Small rollers keep the slack upper run of a model tank's track from sagging onto the wheels. Each turns on a fixed steel journal, 3.97 to 3.99 mm across, between shoulders 8.3 mm apart. The track's running face lies 7.5 mm from the journal's axis and is 14 mm wide, flat and closed. The roller carries up to 5 N at about 530 rpm, in dust, and gets no service. One end is in view and should look like a bolted wheel with six bolts. 24,000 are needed each year.

At 5 N on a bore 4 mm by 8 mm the pressure is 0.16 MPa, and the surface slides at 0.11 m/s. A plain zinc bore on steel bears that, so 24,000 rollers a year need no ball bearings.

The distance to the track sets the radius at 7.5 mm. A length of 8 mm leaves 0.3 mm between the shoulders. The hub is cast solid, then drilled and reamed to 4.03 mm, which gives 0.04 to 0.06 mm of play.

A solid roller would cool slowly in the die and waste zinc. I hollow it from both ends to a 1.4 mm web, with a rim about 1 mm and, once drilled, a hub about 1.1 mm thick. The rim tapers by 0.15 mm in radius over its length, so that it leaves the die. Six small bosses on the web make the bolt heads.

The model, in build123d:

```python
"""Return roller."""

import math
from build123d import *

DOWN = (Align.CENTER, Align.CENTER, Align.MAX)
BLEND = 0.5
ROLLER_R = 7.5
ROLLER_W = 8
AXLES = {"wheel": (3, 5, 6, 1.25), "roller": (4, 5.5, 5, 0)}  # journal, head, length screwed in, and start of the journal; only the roller's journal is used here


def outline(points, plane=Plane.XY):
    """A closed sketch through points; a third number rounds that corner."""
    with BuildSketch(plane) as sketch:
        with BuildLine():
            Polyline(*[corner[:2] for corner in points], close=True)
        make_face()
        for x, y, radius in (corner for corner in points if len(corner) == 3):
            fillet(sketch.vertices().sort_by_distance((x, y, 0))[0], radius)
    return sketch.sketch


def turned(points):
    """A solid of revolution about z through (radius, z) points."""
    with BuildPart() as part:
        revolve(outline(points, Plane.XZ), Axis.Z)
    return part.part


def boss(d, height, draft=2):
    """A round boss along z that is d across at its top, on z = 0, and widens downward."""
    return Cone(d / 2 + height * math.tan(math.radians(draft)), d / 2, height, align=DOWN)


cast = False

r, w, bore = ROLLER_R, ROLLER_W, 0 if cast else AXLES["roller"][0] / 2 + 0.015
with BuildPart() as roller:
    add(turned([(bore, 0), (3.1, 0), (3.3, 4.4, BLEND), (r - 1.3, 4.4, BLEND), (r - 1.1, 0), (r - 0.15, 0), (r, w), (r - 1, w), (r - 1.2, 5.8, BLEND), (3.2, 5.8, BLEND), (3.1, w), (bore, w)]))
    with PolarLocations(4.7, 6):
        with Locations((0, 0, 6.6)):
            boss(1.2, 1, 5)

result = roller.part
```
